Design the debris basket of a pool robot, without its cover. It holds at least 3 litres, keeps back grains over 0.2 mm and lifts straight out.

Datum: centre of the inlet slot, at the basket's resting level; y rearward, z up.
- Inlet upstand: 163.7 x 35.7 mm outside at the datum, 12 mm high, tapering 1° a side.
- Two rubber flaps, 78 x 36 mm, stop dirt falling back. Each has three knobs with 3.6 mm necks, 26 mm apart and 14 mm off its middle, for a 3 mm wall.
- Well: x = ±121 and y = -35 to 39 at the foot; higher up x = ±128, y = -42 to 69 at z = 80.
- Deck opening: x = ±132, y up to 100, with rear corners of 20 mm radius. The sloping deck is at z = 181 at the front and 159 at the rear.
- The cover's two hooks, 18 mm wide, at x = ±127, y = 27, catch 12 mm under the rim's top.

Clogged and full of water, it puts 40 N on the rim. 30,000 a year.

Water enters at the bottom and leaves through the walls, so the basket is a frame moulded over four panels of filter cloth. Polypropylene is light and shrugs off chlorine.

The walls are 2 mm and lean outward. The floor is 240 x 68 mm and the mouth 250 x 131 mm, which uses the well's widening rear and gives about 3.6 litres. The taper also frees the basket from the mould and from the well. Twenty windows open the walls: eight each in front and rear, two in each side. A slide for each wall forms its windows and presses the cloth onto the core.

Over the inlet stands a chimney, 36 mm high. It slips 12 mm over the upstand with 0.4 mm of gap, so it goes on easily, but the gap alone would miss the 0.2 mm; pushed to one side, it leaves 0.8 mm on the other. So the lowest 4 mm of the chimney step out to 167.7 x 39.7 mm inside, 2 mm clear of the upstand, with the wall still 2 mm thick, and the foot of this step carries a lip of soft TPE, 0.5 mm thick, with an opening of 161.7 x 33.7 mm. That is 1 mm a side smaller than the upstand's foot, so the lip touches all round even when the basket sits 0.4 mm off centre, and the step gives it room to fold up as a light push seats the basket. The lip is moulded on in a second shot, of a grade that bonds to polypropylene. Its root fills a rebate in the frame, 1 mm wide and 1 mm deep, as a 0.5 mm edge alone would tear off. The model shows lip and frame as one solid, with the lip flat as moulded. The chimney's 3 mm roof has two 74 x 26 mm windows and the knob holes for the flaps.

The rim stands out 3 mm. Short ribs under it, 12 mm down, give the cover's hooks an edge.

The model, in build123d:

```python
"""Basket. A frame that is moulded over four panels of mesh. The brief's datum lies at y = 220, z = 24"""

import math
from build123d import *

DRAFT, FINE = 1, 0.6  # degrees; FINE on ribs and windows
DECK_Z = 235
DECK_SLOPE = 0.163
INLET_Y, INLET_W = 220, 160
FLAP_L = 78
FLAP_W = 36
FLAP_KNOBS = (-26, 0, 26)
INLET_FLAP_X, KNOB_Y = FLAP_L / 2 + 2, 4 - FLAP_W / 2
BASKET_Z, BASKET_RIM = 24, 231  # its floor, and where its sloping rim would cross y = 0
BASKET_TOP, BASKET_FLOOR, BASKET_WALL = (125, 183, 314), (120, 186, 254), 2  # half width, front y, rear y
FRONT_ROWS, REAR_ROWS, MESH_HALF, MESH_LAP = [(40, 112), (118, 190)], [(41, 101), (108, 168)], 104, 4  # heights of the windows
CHIMNEY_Z = 60
FOOT_H, LIP_T = 4, 0.5  # the chimney's wider foot, and the soft lip in it
MESH_T = 0.5
HOOK_L = 12


def slope(degrees):
    return math.tan(math.radians(degrees))


def oblong(x0, x1, y0, y1, r=0):
    return [(x0, y0, r), (x1, y0, r), (x1, y1, r), (x0, y1, r)]


def grown(corners, by):
    """The corners (x, y, radius) of an outline whose sides move outward."""
    spots = [Vector(c[0], c[1]) for c in corners]
    hand = math.copysign(1, sum(a.cross(b).Z for a, b in zip(spots, spots[1:] + spots[:1])))
    out = []
    for k, corner in enumerate(corners):
        a, b = (spots[k] - spots[k - 1]).normalized(), (spots[(k + 1) % len(spots)] - spots[k]).normalized()
        spot = spots[k] + Vector(a.Y + b.Y, -a.X - b.X) * (hand * by / (1 + a.dot(b)))
        radius = corner[2] if len(corner) > 2 else 0
        out.append((spot.X, spot.Y, radius and max(radius + by * math.copysign(1, a.cross(b).Z * hand), 0.3)))
    return out


def contour(corners, z=0, grow=0):
    """A closed wire of lines and corner arcs."""
    corners = grown(corners, grow)
    spots, bends = [Vector(x, y, z) for x, y, _ in corners], []
    for k, (spot, (_, _, r)) in enumerate(zip(spots, corners)):
        a, b = (spots[k - 1] - spot).normalized(), (spots[(k + 1) % len(spots)] - spot).normalized()
        half = math.radians(a.get_angle(b)) / 2
        reach = r / math.tan(half)
        bends.append((spot + a * reach, spot + (a + b).normalized() * (r / math.sin(half) - r), spot + b * reach) if r else (spot,))
    edges = []
    for bend, after in zip(bends, bends[1:] + bends[:1]):
        edges += [Edge.make_three_point_arc(*bend)] if len(bend) > 1 else []
        edges.append(Edge.make_line(bend[-1], after[0]))
    return Wire(edges)


def prism(corners, z0, z1, draft=DRAFT, grow=0, on=Plane.XY):
    """The outline, extruded from z0 to z1 of a plane and narrowing on its way."""
    if not draft:
        return on * Solid.extrude(Face(contour(corners, z0, grow)), (0, 0, z1 - z0))
    return on * Solid.make_loft([contour(corners, z0, grow), contour(corners, z1, grow - abs(z1 - z0) * slope(draft))], True)


def peg(at, z0, z1, d, draft=FINE, on=Plane.XY):
    """A round boss or core pin, d across at z0 and narrowing toward z1."""
    start, length = Plane((*at, z0), z_dir=(0, 0, z1 - z0)), abs(z1 - z0)
    return on * (Solid.make_cone(d / 2, d / 2 - length * slope(draft), length, start) if draft else Solid.make_cylinder(d / 2, length, start))


def hole(at, z0, z1, d, on=Plane.XY):
    return peg(at, z0, z1, d, 0, on)


def deck_z(y):
    return DECK_Z - DECK_SLOPE * y


def under_deck(lift=0):
    """All that lies below the sloping deck, or below a plane so much higher."""
    return prism([(-150, 0), (500, 0), (500, deck_z(500) + lift), (-150, deck_z(-150) + lift)], -250, 250, 0, on=Plane.YZ)


def basket_at(z):
    """Half width, front y and rear y of the basket's outside at a height."""
    rims = (BASKET_RIM - DECK_SLOPE * y for y in (BASKET_TOP[1], BASKET_TOP[1], BASKET_TOP[2]))
    return [low + (top - low) * (z - BASKET_Z) / (rim - BASKET_Z) for low, top, rim in zip(BASKET_FLOOR, BASKET_TOP, rims)]


def basket_body(wall=0):
    return Solid.make_loft([contour(oblong(-x, x, front, rear, 8), z, -wall) for z in (BASKET_Z + wall, 210) for x, front, rear in [basket_at(z)]], True)


def side_window(low, high):
    return [(198, low, 4), (basket_at(low)[2] - 15, low, 4), (basket_at(high)[2] - 15, high, 4), (198, high, 4)]


def basket_pins(way):
    """The windows of one wall; way is the direction that it faces."""
    if way[1] == "X":
        side = int(way[0] + "1")
        return [prism(side_window(*row), side * 114, side * 150, -FINE, on=Plane.YZ) for row in REAR_ROWS]
    step = (2 * MESH_HALF + 6) / 4
    columns = [(k * step - MESH_HALF, (k + 1) * step - MESH_HALF - 6) for k in range(4)]
    if way == "-Y":
        return [prism(oblong(*column, *row, 4), -192, -150, -FINE, on=Plane.XZ) for column in columns for row in FRONT_ROWS]
    def pin(column, low, high):
        """Its sill falls outward, square to the leaning wall."""
        start, reach = basket_at(low)[2] - 3, 40
        fall, draft = basket_at(low + reach)[2] - basket_at(low)[2], reach * slope(FINE)
        return Plane.XZ * Solid.make_loft([contour(oblong(*column, low + 0.6, high, 4), -start), contour(oblong(*column, low - fall, high, 4), -start - reach, draft)], True)
    return [pin(column, *row) for column in columns for row in REAR_ROWS]


def inlet():
    return oblong(-INLET_W / 2, INLET_W / 2, INLET_Y - 16, INLET_Y + 16, 4)


def chimney(wall=0):
    """It slips 12 mm over the tub's inlet, with a gap of 0.4 above a foot that stands 2 clear, where the lip folds up."""
    foot = prism(inlet(), BASKET_Z, BASKET_Z + FOOT_H + 1.2 * (BASKET_WALL - wall), grow=5.85 - wall)
    return foot + prism(inlet(), BASKET_Z, CHIMNEY_Z - 1.5 * wall, grow=4.25 - wall)


def mesh_plane(way):
    """The plane of the mesh that lies flush in the inner face of a wall of the basket; its origin is level with the floor."""
    low, high, k = basket_at(BASKET_Z), basket_at(BASKET_Z + 100), ("X", "-Y", "+Y").index(way.lstrip("+-") if way[1] == "X" else way)
    lean = (high[k] - low[k]) / 100
    if way[1] == "X":
        side = int(way[0] + "1")
        return Plane((side * (low[0] - BASKET_WALL), 0, BASKET_Z), (0, 1, 0), (1, 0, -side * lean)).offset(-MESH_T * (side < 0))
    inward = 1 if way == "-Y" else -1
    return Plane((0, low[k] + inward * BASKET_WALL, BASKET_Z), (-inward, 0, 0), (0, inward, -inward * lean)).offset(-MESH_T)


def basket_meshes(proud=0):
    """The four panels in their places, or their room, which stands proud of the walls."""
    panels = {"-Y": make_front_mesh(), "+Y": make_rear_mesh(), "+X": make_side_mesh(), "-X": make_side_mesh()}
    return [mesh_plane(way).offset(-proud * (way == "+X")) * Solid.extrude(panel.faces().sort_by(Axis.Z)[0], (0, 0, MESH_T + proud)) for way, panel in panels.items()]


def mesh(corners, holes=(), slots=()):
    """A panel of woven polyester filter cloth with 180 micron openings; its weave is drawn as a plain sheet"""
    with BuildPart() as panel:
        with BuildSketch():
            add(Face(contour(corners)))
            for slot in slots:
                add(Face(contour(slot)), mode=Mode.SUBTRACT)
            if holes:
                with Locations(*holes):
                    Circle(4.5, mode=Mode.SUBTRACT)
        extrude(amount=MESH_T)
    return panel.part


def wall_mesh(rows, way):
    rise = mesh_plane(way).y_dir.Z
    return mesh(grown(oblong(-MESH_HALF, MESH_HALF, (rows[0][0] - BASKET_Z) / rise, (rows[1][1] - BASKET_Z) / rise, 1), MESH_LAP))


def make_front_mesh():
    return wall_mesh(FRONT_ROWS, "-Y")


def make_rear_mesh():
    return wall_mesh(REAR_ROWS, "+Y")


def make_side_mesh():
    return mesh(grown([(y, z - BASKET_Z, 1) for y, z, _ in side_window(REAR_ROWS[0][0], REAR_ROWS[1][1])], MESH_LAP - 1))


def rim_plane():
    y = (BASKET_TOP[1] + BASKET_TOP[2]) / 2
    return Plane((0, y, BASKET_RIM - DECK_SLOPE * y), (1, 0, 0), (0, DECK_SLOPE, 1))


half, front, rear = BASKET_TOP
lift = BASKET_RIM - DECK_Z
with BuildPart() as basket:
    add([basket_body() & under_deck(lift), (prism(oblong(-half - 3, half + 3, front - 3, rear + 3, 10), 170, 210, 0) & under_deck(lift)) - under_deck(lift - 2.2)])
    hook = rim_plane().from_local_coords((0, 0, -HOOK_L))  # ribs under the rim, on which the cover's hooks catch
    ribs = [prism(oblong(s * (half - 1.5), s * (half + 3), y - 1, y + 1), 193, 170, FINE) for s in (1, -1) for y in (hook.Y - 6, hook.Y + 6)]
    add([(rib & under_deck(lift - 1)) - under_deck(hook.Z - deck_z(hook.Y)) for rib in ribs])
    add(basket_body(BASKET_WALL) - chimney(), mode=Mode.SUBTRACT)
    add([chimney(BASKET_WALL), prism(inlet(), BASKET_Z + FOOT_H, BASKET_Z + FOOT_H + 1.6, 45, 3.6)], mode=Mode.SUBTRACT)
    add(prism(inlet(), BASKET_Z, BASKET_Z + LIP_T, 0, 4.85) - prism(inlet(), BASKET_Z, BASKET_Z + LIP_T, 0, 0.85))  # lip of soft TPE, drawn flat and in one with the frame
    for s in (1, -1):
        x = s * INLET_FLAP_X
        window = oblong(x - 37, x + 37, INLET_Y - 10, INLET_Y + 16, 3)
        add([prism(window, CHIMNEY_Z - 4, CHIMNEY_Z, 0), prism(window, CHIMNEY_Z - 3.01, CHIMNEY_Z - 1.5, 35, 0.9),
             *(hole((x + k, INLET_Y + KNOB_Y), CHIMNEY_Z - 4, CHIMNEY_Z, 3.7) for k in FLAP_KNOBS)], mode=Mode.SUBTRACT)
    add([pin for way in ("+X", "-X", "+Y", "-Y") for pin in basket_pins(way)], mode=Mode.SUBTRACT)
    add(basket_meshes(0.2), mode=Mode.SUBTRACT)

result = basket.part
```
